Spilt water must not run down beside the tank necks of a floor robot, because electronics lie below.

Each neck is an upright oval with round ends, 140 × 350 mm. It passes through a plastic deck 3.5 mm thick, in an opening 149 × 359 mm on the same centre. Close the gap between them. The deck is lowered over the necks at assembly and lifted off again for service, so your part must stay with the deck and let the neck slide through. The tanks are moulded and may come out 1 % large or small. Each is located close to its neck's rear end, so the neck's front end, 360 mm away, can stand 3.6 mm out of place either way. The deck can shift 1 mm on its screws. A beam under the deck runs along the robot's middle; stay within 95 mm of the neck's centre on that side.

There is no pressure, only splashes of water and detergent, and some vibration. Each robot has two necks: 3,000 pieces a year.

A gap of 4.5 mm with splashes only does not need a moulded seal. A flat ring die-cut from 1 mm EPDM sheet can close it. The rubber stands water and detergent, and a steel-rule die is a small outlay for 3,000 pieces.

The inner oval is 128 × 338 mm, 6 mm smaller than the neck on every side. The ring therefore grips the neck lightly, and its free edge bends up as the neck slides through.

The outside is 170 × 380 mm. That leaves a band 10.5 mm wide beyond the deck's opening, which is glued to the deck's underside. The ring reaches 85 mm from the neck's centre and so clears the beam.

The limit of such a simple ring is its grip. If neck and opening sit further than that off centre, one side opens.

A grip of 1 mm is not enough for a tank that comes out 1 % small. Its neck's front end lies 3.6 mm back; the grip covers 1 mm and the deck can follow by 1 mm, so 1.6 mm stays open above the electronics. A large tank's neck stands 3.6 mm forward instead, and the gap there shrinks to 0.9 mm, or 1.9 mm with the deck fitted 1 mm forward. The edge of a 3 mm sheet cannot bend up into either.

The ring is therefore cut from 1 mm sheet and grips by 6 mm. The thin edge has room in a gap of 1.9 mm but not of 0.9 mm, so with a large tank the deck must be fitted 1 mm forward. If the other tank is small, its neck's front end then lies 4.6 mm too far back in the ring, and 1.4 mm of grip is left.

CAD program (FreeCAD, mm):

```python
"""Neck collar."""

import FreeCAD as App
import Part
from FreeCAD import Vector

NECK = (140, 350)
COLLAR_W = 15
COLLAR_T = 1  # thin enough to bend up between neck and deck
COLLAR_GRIP = 6  # as cut; follows a neck's end that lies 4.6 too far back


def oval(size, grow, z0, z1):
    """A prism with round ends, long along y."""
    u, v = size[0] / 2 + grow, size[1] / 2 + grow
    s = v - u
    edges = [
        Part.LineSegment(Vector(u, -s, z0), Vector(u, s, z0)).toShape(),
        Part.Arc(Vector(u, s, z0), Vector(0, v, z0), Vector(-u, s, z0)).toShape(),
        Part.LineSegment(Vector(-u, s, z0), Vector(-u, -s, z0)).toShape(),
        Part.Arc(Vector(-u, -s, z0), Vector(0, -v, z0), Vector(u, -s, z0)).toShape(),
    ]
    return Part.Face(Part.Wire(edges)).extrude(Vector(0, 0, z1 - z0))


collar = oval(NECK, COLLAR_W, 0, COLLAR_T)
collar = collar.cut(oval(NECK, -COLLAR_GRIP, 0, COLLAR_T))

result = collar
Part.show(result)
```
